An underwater vehicle carries loose samples in an open round bin, and this part closes the bin's bottom and holds it down. It fits inside a wall of 234 mm bore and 4 mm thickness, is joined to it for good, and lies on a 12 mm plate with four M6 threads right through it on a 160 mm circle, at 45° to the vehicle's axis. Up to 8 kg of stones bear on it, doubled by swell to about 160 N; the sea reaches both its faces, and the yearly need is 12.

The plate below supports the whole disc, so 160 N of stones puts hardly any bending in it. Its thickness is set by the weld instead: 4 mm matches the wall. I laser-cut it from 5052-H32 sheet, which suits sea water and welding and needs no tool.

The diameter is 233.6 mm, 0.2 mm clear of the wall all round, so it drops in and the gap still closes in welding. Four 6.6 mm holes on the 160 mm circle pass M6 screws from inside the bin. A 16 mm screw then has 12 mm of thread, the full depth of the plate, and doesn't stick out below.

Four 8 mm drain holes lie on the same circle, midway between the screws. Without them the bin comes up full of water and has to be emptied by hand or scooped out. Its wall stands 114 mm above this disc, so that is up to 4.9 litres, in a bin that is screwed down and can't be tipped. Through the four holes it runs out in about a minute; grit under 8 mm can go with it. The plate below would shut them, so I ask its designer for the same four 8 mm holes, right through and in line with these.

The model, in OpenSCAD:

```openscad
// Pot floor.

$fn = 96;

eps = 0.01;

clear_m6 = 6.6;
pot_d = 250;
pot_floor = 4;
pot_pcd = 160;
drain_d = 8;  // the plate below needs the same four holes

// Round holes on a pitch circle.
module holes(pcd, count, d, start = 0) {
    for (k = [0 : count - 1])
        rotate([0, 0, start + 360 * k / count])
            translate([pcd / 2, 0, -eps])
                cylinder(d = d, h = pot_floor + 2 * eps);
}

difference() {
    cylinder(r = pot_d / 2 - 8.2, h = pot_floor, $fn = 360);
    holes(pot_pcd, 4, clear_m6, 45);
    holes(pot_pcd, 4, drain_d);  // midway between the screws
}
```
